Design the outer disc of a robotic mower's drive wheel; 16,000 are needed a year. It joins a knurled aluminium hub to the tyre. Heights run outward from the tyre's inner face. The hub is 24 mm across, from 2 to 48.6 mm, and a 21 mm washer clamps its outer end. The tyre's bead has its outer face at 22.5 mm and reaches in to a radius of 88 mm. An inner rim behind it takes eight 3.5 mm screws on a 98 mm radius, and has a 29.6 mm hole round the hub. The ground pushes with up to 300 N in the tyre's middle plane, at 17 mm, and the gearmotor turns the hub with up to 30 N m. Expect wet grass, sun and stones.

Torque has to pass from metal to plastic without slipping, so the disc is injection moulded round the hub in glass-filled nylon. It grips 45.6 mm of the knurl. At 30 N m the shear there is 2,500 N / 3,440 mm² = 0.7 MPa, and each rim screw sees 30 / 0.098 / 8 = 38 N.

From the flat ring that clamps the bead, the wall rises as a shallow cone to the hub at about 3.5 mm thickness, which is stiffer than a flat plate. Eight ribs under it, one toward each screw, deepen from about 3 mm near the rim to 28 mm at the hub. The 300 N acts within the hub's length, so the hub isn't loaded on an overhang. The recess at the outer end leaves the washer on metal, so the plastic can't creep under the wheel's screw.

CAD program (FreeCAD, mm):

```python
"""Wheel disc."""

import math
import FreeCAD as App
import Part
from FreeCAD import Vector


def ring_of(radius, count, start=0):
    return [(radius * math.cos(a := math.radians(start + 360 * k / count)), radius * math.sin(a)) for k in range(count)]


BEAD_Z = 16.5
BEAD_T = 6
DISC_R, DISC_T, DOME_R, HUB_TOP, HUB_D, DISC_BEAD = 112, 3.5, 87, 51, 29, 1.2
RIM_SCREWS = ring_of(98, 8, 9)
METAL_HUB_D, METAL_HUB_Z, WHEEL_WASHER = 24, (2, 48.6), (21, 8.4, 4)  # the screw clamps this hub between the shaft's shoulder and a DIN 7349 washer


def outline(corners):
    """A face in the XZ plane from corners (radius, height, blend)."""
    points, turns = [Vector(c[0], 0, c[1]) for c in corners], []
    for k, corner in enumerate(corners):
        here = points[k]
        radius = corner[2] if len(corner) > 2 else 0
        if not radius:
            turns.append((here,))
            continue
        a, b = (points[k - 1] - here).normalize(), (points[(k + 1) % len(points)] - here).normalize()
        half = a.getAngle(b) / 2
        reach = radius / math.tan(half)
        middle = here + (a + b).normalize() * (radius / math.sin(half) - radius)
        turns.append((here + a * reach, middle, here + b * reach))
    edges = []
    for turn, following in zip(turns, turns[1:] + turns[:1]):
        if len(turn) == 3:
            edges.append(Part.Arc(*turn).toShape())
        edges.append(Part.LineSegment(turn[-1], following[0]).toShape())
    return Part.Face(Part.Wire(edges))


def lean(height, draft):
    return abs(height) * math.tan(math.radians(draft))


def turned(profile):
    """A profile of corners (radius, height, blend) revolved about z."""
    return outline(profile).revolve(Vector(0, 0, 0), Vector(0, 0, 1), 360)


def rib(a, b, z0, z1, thickness=2.4, draft=0.5):
    """A drafted rib from a to b, as thick as given at z0."""
    a, b = Vector(*a), Vector(*b)
    across = (b - a).normalize().cross(Vector(0, 0, 1))
    ends = []
    for z, half in ((z0, thickness / 2), (z1, thickness / 2 - lean(z1 - z0, draft))):
        side, up = across * half, Vector(0, 0, z)
        ends.append(Part.makePolygon([p + up for p in (a + side, b + side, b - side, a - side, a + side)]))
    return Part.makeLoft(ends, True, True)


DISC_FACE = BEAD_Z + BEAD_T + DISC_T
DISC_TOP = [(DISC_R - 0.2, DISC_FACE + DISC_BEAD, 2), (DISC_R - 3.5, DISC_FACE + DISC_BEAD, 1.5), (DISC_R - 5.5, DISC_FACE, 1.5), (DOME_R + 1.5, DISC_FACE, 1), (DOME_R - 1, DISC_FACE + 3.5, 2),
            (21, 42, 2), (20, 46, 2), (14.5, 46, 1), (14, HUB_TOP, 2)]
DISC_UNDER = [(HUB_D / 2 + 0.4, 42.5, 0), (17.4, 42.5, 0), (18.5, 39, 0), (DOME_R - 3.5, DISC_FACE + 0.3, 1), (DOME_R - 0.5, DISC_FACE - DISC_T, 1)]

(foot, top), hub, recess = METAL_HUB_Z, METAL_HUB_D / 2, WHEEL_WASHER[0] / 2 + 0.3
disc = turned([(hub, foot + 1, 0), (HUB_D / 2, foot + 1, 0), *DISC_UNDER, (DISC_R, DISC_FACE - DISC_T, 0), *DISC_TOP, (recess + 0.1, HUB_TOP, 0), (recess, top, 0), (hub, top, 0)])
disc = disc.rotated(Vector(0, 0, 0), Vector(0, 0, 1), 9)  # the seam lies under the first rib
web = turned([(13, 11), (17, 11), (DOME_R - 6, DISC_FACE - 2), (DOME_R - 6, DISC_FACE + 2), (20, 40.5), (18, 43.5), (13, 43.5)])
disc = disc.multiFuse([web.common(rib((0, 0), end, 45, 10, 2.6)) for end in RIM_SCREWS]).removeSplitter()
disc = disc.cut([Part.makeCylinder(3.9 / 2, DISC_T, Vector(x, y, DISC_FACE - DISC_T)) for x, y in RIM_SCREWS])

result = disc
Part.show(result)
```
